- Stopper for the filling hole of a small water tank in a mopping robot.
- Hole: 13 mm across, through a flat ABS plate 1.6 mm thick.
- Above the plate 4.6 mm are free when the tank slides into the robot.
- Sideways, from the hole's centre: a lid's edge at 11 mm on one side, the tank's edge at 13 mm on the other, open plate for 30 mm toward the front.
- Must hold water and air at 3.5 kPa, since a pump presses air into the tank to meter the water.
- Opened and closed by wet fingers, without a tool, before each mopping run.
- Tap water, sometimes with mild cleaner.
- One for each robot, 100,000 a year.

The pressure pushes with only 3.5 kPa × 133 mm² = 0.5 N, so tightness matters more than strength. Silicone stays soft in water and cleaner, and is pressed in a simple mould.

A hollow skirt, 13.6 mm across, is squeezed into the 13 mm hole and seals against its edge. Below the plate it swells to a bead of 14.2 mm, which hooks under and holds the plug in. The skirt's end is narrower than the hole and finds its way in. Being hollow, it folds inward enough for the bead to pass.

A flange, 17 mm across and 1.6 mm thick, stops the plug on the plate and stays well below the 4.6 mm. A tab, 8 mm wide, reaches 17.5 mm from the centre over the open side. It is raised by 0.4 mm, so that a fingernail gets under it.

The model, in CadQuery:

```python
"""Filler plug."""

import cadquery as cq

FILLER_D = 13

r = FILLER_D / 2

plug = (
    cq.Workplane("XZ")
    .polyline([
        (0, 0), (r - 1.5, 0), (r - 1.5, -4), (r - 0.4, -4), (r + 0.6, -2.2),
        (r + 0.3, -1.7), (r + 0.3, 0), (r + 2, 0), (r + 2, 1.6), (0, 1.6),
    ])
    .close()
    .revolve(360, (0, 0, 0), (0, 1, 0))
)
tab = (
    cq.Workplane("XY", origin=(0, r + 5, 0.4))
    .rect(8, 12)
    .extrude(1.6 - 0.4)
    .edges("|Z")
    .fillet(3)
)
plug = plug.union(tab)

result = plug
```
